The chamber of a CO2 incubator sterilises at 180 °C inside a closed jacket of still air. This part closes the jacket under the heated water basin.

Datum: x from the chamber's centreline, y back from the cabinet's front, z up from the basin's underside; mm.

- Upper face at z = -4.1. Neighbouring boards bound it at x = ±244, y = 144.5 and y = 575.
- It lets through 19 mm posts at (±180, 554), 5 mm leads at (40, 440) and (-40, 360), and a 50 mm collar at (-90, 440).
- A 9.5 mm tube at (0, 150) and a 6.35 mm one at (93, 150) are already welded to the basin. Lower down, from z = -40 and z = -59, they bend forward to y = 85.
- A 16 mm thermal cut-out at (0, 315) hangs down to z = -7.
- Base plate at z = -110.
- Heat loss at most 55 W at 155 K difference.
- 1,000 a year.

The board has to insulate, bear 180 °C and close tightly round everything that hangs from the basin. Ceramic fibre board does this as a flat piece, sawn to 488 x 430.5 mm and bored, with no mould.

At 38 mm thick and 0.06 W/mK it passes 0.21 x 0.06 x 155/0.038 = 51 W, inside the 55 W allowed.

The two tubes decide the front edge. They are bent before the board comes up from below, and a closed bore could not pass their bends. Each therefore gets an 11 mm wide notch, routed in from the edge, which the next board closes. Round the 6.35 mm tube this leaves a gap of 2.3 mm, too wide to keep the jacket's air in. It is therefore packed with loose ceramic fibre, about 3 cm³, pressed in from below once the next board is on. A narrower notch would not save the packing: in front of the tube, the next board's straight edge would still stand 2.3 mm off.

The other bores fit closely so that the jacket's air stays in: 19.5 mm for the posts, 6 mm for the leads and 50 mm for the collar. Under the cut-out a blind pocket, 20 mm wide and 6 mm deep, leaves 3 mm of air below it and 32 mm of board.

The part in OpenSCAD (millimetres):

```openscad
// Floor insulation. x and y are as in the brief; z = 0 is the board's lower face, at the brief's z = -42.1.

$fn = 96;

DRAIN = [0, 47];
SAMPLE = [93, 28];
CD = 570;
NOSE = 5;
BACK = CD - NOSE;
TUBE_Y = 150;
LEVEL = [-90, 440];
POSTS = [for (x = [-180, 180]) [x, BACK - 11]];
POST_D = 19;
WOOL = 50;
WOOL_THIN = 38;
JACKET_X = 244;
JACKET_Y = 575;
WOOL_HOLE = 20;
WOOL_SLOT = 11;
LEAD_HOLE = 6;
WELL = 50;
BASIN_LEAD = [40, 440];
BASIN_PROBE = [-40, 360];
BASIN_CUT_OUT = [0, 315];
eps = 0.01;

module block(x, y, z) {
    translate([x[0], y[0], z[0]])
        cube([x[1] - x[0], y[1] - y[0], z[1] - z[0]]);
}

function mid(length) = [-length / 2, length / 2];

module holes(places, d, depth = 4) {
    for (place = places)
        translate(place)
            cylinder(d = d, h = 2 * depth, center = true);
}

module slot(length, d) {
    hull()
        for (y = mid(length))
            translate([0, y])
                circle(d = d);
}

difference() {
    block(mid(2 * JACKET_X), [TUBE_Y - WOOL_SLOT / 2, JACKET_Y], [0, WOOL_THIN]);

    holes(POSTS, POST_D + 0.5, WOOL);
    holes([BASIN_LEAD, BASIN_PROBE], LEAD_HOLE, WOOL);
    holes([LEVEL], WELL, WOOL);
    holes([[BASIN_CUT_OUT[0], BASIN_CUT_OUT[1], WOOL_THIN]], WOOL_HOLE, 6);

    // Notches for the bent tubes; the one at SAMPLE is packed with loose ceramic fibre once the next board is on.
    for (x = [DRAIN[0], SAMPLE[0]])
        translate([x, 0, -eps])
            linear_extrude(WOOL + eps)
                slot(2 * TUBE_Y, WOOL_SLOT);
}
```
